Our cartoon-child robot wears a belt between skirt and torso. It hides the skirt's top edge and the joint above it. 100 a year, indoors, wiped down daily; it carries no load but a passing hand.

The datum is the skirt's flat top face, on the robot's centreline. Down to 16 mm below it, the skirt lies inside an ellipse 291 mm wide and 243 mm deep. It narrows upward, to inside 288 x 240 mm at the top, where a 6 mm radius rounds its edge. The torso's lower rim starts 2.5 mm above the datum and must not touch the belt. Under the skirt's top is a steel plate with M3 threads at 30 mm to each side and 94 mm to front and rear; the skirt has matching holes. At assembly the belt is lowered over a welded frame that reaches 80 mm to the rear and 68 mm to the front. It is 216 mm wide at the shoulders, from 45 mm before the centreline to 15 mm behind it; elsewhere it is at most 176 mm wide, with 8 mm corners at the rear.

A shallow elliptical cap covers the skirt's edge and gives the screws a place to hold. In ABS it can be vacuum formed over a simple form, routed and painted, which suits 100 a year.

The top is 2 mm thick and lies on the skirt, which leaves 0.5 mm under the torso's rim. The band is 18 mm high and measures 296 x 248 mm at its lower edge, just clear of the skirt all round. Its wall leans in by 3 degrees so that it leaves the form, and a 4 mm radius rounds the top edge.

The opening is 224 x 170 mm with 45 mm corners, so the belt passes over the frame with 4 mm to spare at each side and 2.5 mm at the rear corners. Outside it, a flat land takes four 3.4 mm holes, and the M3 screws clamp belt and skirt together.

CAD program (CadQuery, mm):

```python
"""Belt. z is up from the floor; the datum, the skirt's top face, is at z = 462."""

import math
import cadquery as cq

WALL = 3  # of the skirt; here it only sets how deep the openings are cut
CLEAR = {3: 3.4, 4: 4.5, 5: 5.5, 6: 6.6}  # clearance holes for M3 to M6
BELT_Z0, BELT_Z1, BELT_WALL, BELT_EDGE = 446, 464, 2, 4
BELT_AXES = (148, 124)
WAIST_OPENING = (224, 170, 45)  # the frame passes through skirt and belt
WAIST_SCREWS = [(x, y) for x in (-30, 30) for y in (-94, 94)]


def tan(degrees):
    return math.tan(math.radians(degrees))


def rounded_window(size):
    width, height, radius = size
    return cq.Sketch().rect(width, height).vertices().fillet(radius)


def belt_body(inset, bottom):
    top = BELT_Z1 - inset

    def axes(z):
        return [a - inset - (z - BELT_Z0) * tan(3) for a in BELT_AXES]

    return (
        cq.Workplane("XY", origin=(0, 0, bottom))
        .ellipse(*axes(bottom))
        .workplane(offset=top - bottom)
        .ellipse(*axes(top))
        .loft(ruled=True)
        .faces(">Z")
        .edges()
        .fillet(BELT_EDGE - inset)
    )


def make_belt():
    top = cq.Workplane("XY", origin=(0, 0, BELT_Z1))
    window = top.placeSketch(rounded_window(WAIST_OPENING)).extrude(2 * WALL, both=True)
    screws = top.pushPoints(WAIST_SCREWS).circle(CLEAR[3] / 2).extrude(2 * WALL, both=True)
    return (
        belt_body(0, BELT_Z0)
        .cut(belt_body(BELT_WALL, BELT_Z0 - 10))
        .cut(window)
        .cut(screws)
    )


result = make_belt()
```
